Air comes to a fan's wheel through a 600 mm duct, and the wheel's eye is only 460 mm across. We need the piece that leads it in.

Datum: the inner face of the inlet ring, a 6 mm ring of 600 mm bore to which your piece is welded. The eye's edge is 148.6 mm further in, and the eye is cylindrical for its first 11 mm. Your piece should enter it by 5 to 10 mm without touching. Air leaks back through that gap, but welded parts run out by a few millimetres, so aim for about 5 mm all round. Behind the eye the air turns outwards into the blades.

The ring is bolted from outside over a 650 mm opening, and your piece comes out through that opening with it. Flow is 14,000 m³/h, up to 60 °C, with dust. The wheel turns at 1,450 rpm. 150 a year.

A plain cone would send the air straight at the back of the wheel. This one narrows at 35° to a throat of about 428 mm, then flares by 20°, so the air is already spreading when it reaches the shroud. The throat is rounded to 50 mm so that the flow stays on the wall. The speed there is 3.89 / 0.144 = 27 m/s.

The flared end is 450 mm across outside and reaches 8 mm into the eye. That leaves a gap of 5 mm at the tip and about 8 mm at the eye's edge.

At the duct end a flat lip, 630 mm across, lies on the ring for welding and still passes the 650 mm opening.

I have it spun from 2 mm DC01, a soft steel that takes the shape. A rolled cone would have a seam in the air stream. The throat is narrower than both ends, so the mandrel must split to come out. The closed bottom is parted off afterwards.

The part in FreeCAD (millimetres):

```python
"""Inlet cone, flared end down: z = 0 is its tip in the wheel's eye, and the inlet ring's inner face is at z = CONE_L = 156.6."""

from math import cos, radians, sin, tan

import FreeCAD as App
import Part
from FreeCAD import Vector

PLATE = 4
GASKET_GAP = 1.6
WIDTH = 420
INLET_FACE = -WIDTH - 2 * PLATE
BACK_X = -30
TIP_W = 155
BACK_T = 6
EYE_R = 230
SHROUD_DEPTH = 90
BLADE_X = BACK_X - BACK_T
NOSE_X = BLADE_X - TIP_W - SHROUD_DEPTH
RING_X = INLET_FACE - GASKET_GAP
CONE_T, CONE_GAP, CONE_OVERLAP, CONE_LIP_R, CONE_ANGLE = 2, 5, 8, 315, 35
FLARE_ANGLE, FLARE_L, THROAT_R = 20, 40, 50
CONE_L = NOSE_X + CONE_OVERLAP - RING_X


def rounded_face(corners):
    """Face in the XZ plane from ((x, z), radius) corners; radius 0 leaves a corner sharp."""
    points = [Vector(x, 0, z) for (x, z), radius in corners]
    count = len(points)
    starts, ends, arcs = [], [], []
    for i, (_, radius) in enumerate(corners):
        point = points[i]
        if radius == 0:
            starts.append(point)
            ends.append(point)
            arcs.append(None)
            continue
        back = (points[i - 1] - point).normalize()
        ahead = (points[(i + 1) % count] - point).normalize()
        half = back.getAngle(ahead) / 2
        start = point + back * (radius / tan(half))
        end = point + ahead * (radius / tan(half))
        middle = point + (back + ahead).normalize() * (radius / sin(half) - radius)
        starts.append(start)
        ends.append(end)
        arcs.append(Part.Arc(start, middle, end).toShape())

    edges = []
    for i in range(count):
        if arcs[i] is not None:
            edges.append(arcs[i])
        edges.append(Part.LineSegment(ends[i], starts[(i + 1) % count]).toShape())
    return Part.Face(Part.Wire(edges))


def cone_profile():
    """From the open flare in the wheel's eye, through the throat, to the lip on the inlet ring."""
    t = CONE_T
    flare, cone = radians(FLARE_ANGLE), radians(CONE_ANGLE)
    end = EYE_R - CONE_GAP - t / cos(flare)

    # Inner corners
    throat = (end - FLARE_L * tan(flare), FLARE_L)
    mouth = (throat[0] + (CONE_L - FLARE_L) * tan(cone), CONE_L)

    # Outer corners, one sheet thickness away
    throat_z = FLARE_L + t * (1 / cos(flare) - 1 / cos(cone)) / (tan(flare) + tan(cone))
    outer_throat = (EYE_R - CONE_GAP - throat_z * tan(flare), throat_z)
    outer_mouth = (
        throat[0] + t / cos(cone) + (CONE_L - t - FLARE_L) * tan(cone),
        CONE_L - t,
    )

    return rounded_face(
        [
            ((end, 0), 0),
            (throat, THROAT_R),
            (mouth, 5 * t),
            ((CONE_LIP_R, CONE_L), 0),
            ((CONE_LIP_R, CONE_L - t), 0),
            (outer_mouth, 4 * t),
            (outer_throat, THROAT_R - t),
            ((EYE_R - CONE_GAP, 0), 0),
        ]
    )


profile = cone_profile()

result = profile.revolve(Vector(0, 0, 0), Vector(0, 0, 1), 360)
Part.show(result)
```
